A rover's gripper has two plastic fingers, each 26 mm thick, and each needs a hard claw on both of its flat faces to pick stones and tools out of sand: four a year, all alike. With the gripper nearly shut, measured from its centreline and forward from the finger's pivot, two M3 bolts through the finger lie 35 mm out and 74 mm forward, and 30 mm out and 93 mm forward, and the claw must reach to 8 mm from the centreline at 121 mm forward. Each claw may press with up to 120 N at its tip, toward the centreline.

The force lies in the plane of the finger's face, so a flat plate on edge is stiff where it needs to be. I cut it by laser from 3.04 mm 6061-T6. It needs no bend, and the same piece fits either face.

The shape is a hook. Its inner edge is hollow, so a round object sits behind the tip and does not squeeze out forward. The tip is cut blunt, about 2.5 mm wide, so that it does not curl when it scrapes a stone.

The forward bolt hole is the weak section, 28 mm behind the tip. There the claw is about 11.2 mm wide, measured square to its length, with a 3.4 mm hole near its middle. The bending stress is 120 × 28 × 5.6 / 346 = 54 MPa, which leaves plenty for knocks.

Two bolts 20 mm apart stop it from turning, and a worn claw can be changed without touching the finger.

The model, in build123d:

```python
"""Finger claw, drawn flat with the gripper nearly shut.

The sketch's x runs out from the gripper's centreline, and its y runs forward from 241 mm behind the finger's pivot.
"""

from build123d import *

THIN = 3.04
CLEAR = {2.5: 2.9, 3: 3.4, 4: 4.5, 5: 5.5, 6: 6.6, 8: 9}  # ISO 273 medium
CLAW_TIP = (8, 362)
CLAW_SCREWS = ((35, 315), (30, 334))
HIGH = (Align.CENTER, Align.CENTER, Align.MAX)


def holes(places, d, depth):
    """Holes in the piece being built; each goes down from its place."""
    with Locations(*places):
        Cylinder(d / 2, depth, align=HIGH, mode=Mode.SUBTRACT)


(y, z), root, knee = CLAW_TIP, *CLAW_SCREWS
with BuildPart() as claw:
    with BuildSketch():
        with BuildLine():
            ThreePointArc((root[0] - 5, root[1]), (root[0], root[1] - 5), (root[0] + 5, root[1]))
            ThreePointArc((root[0] + 5, root[1]), (knee[0] + 3, knee[1] + 7), (y + 2, z + 1.5))
            Line((y + 2, z + 1.5), (y, z))
            ThreePointArc((y, z), (knee[0] - 8, knee[1] + 5), (root[0] - 5, root[1]))
        make_face()
    extrude(amount=THIN)
    holes([Pos(*at, THIN) for at in CLAW_SCREWS], CLEAR[3], THIN)

result = claw.part
```
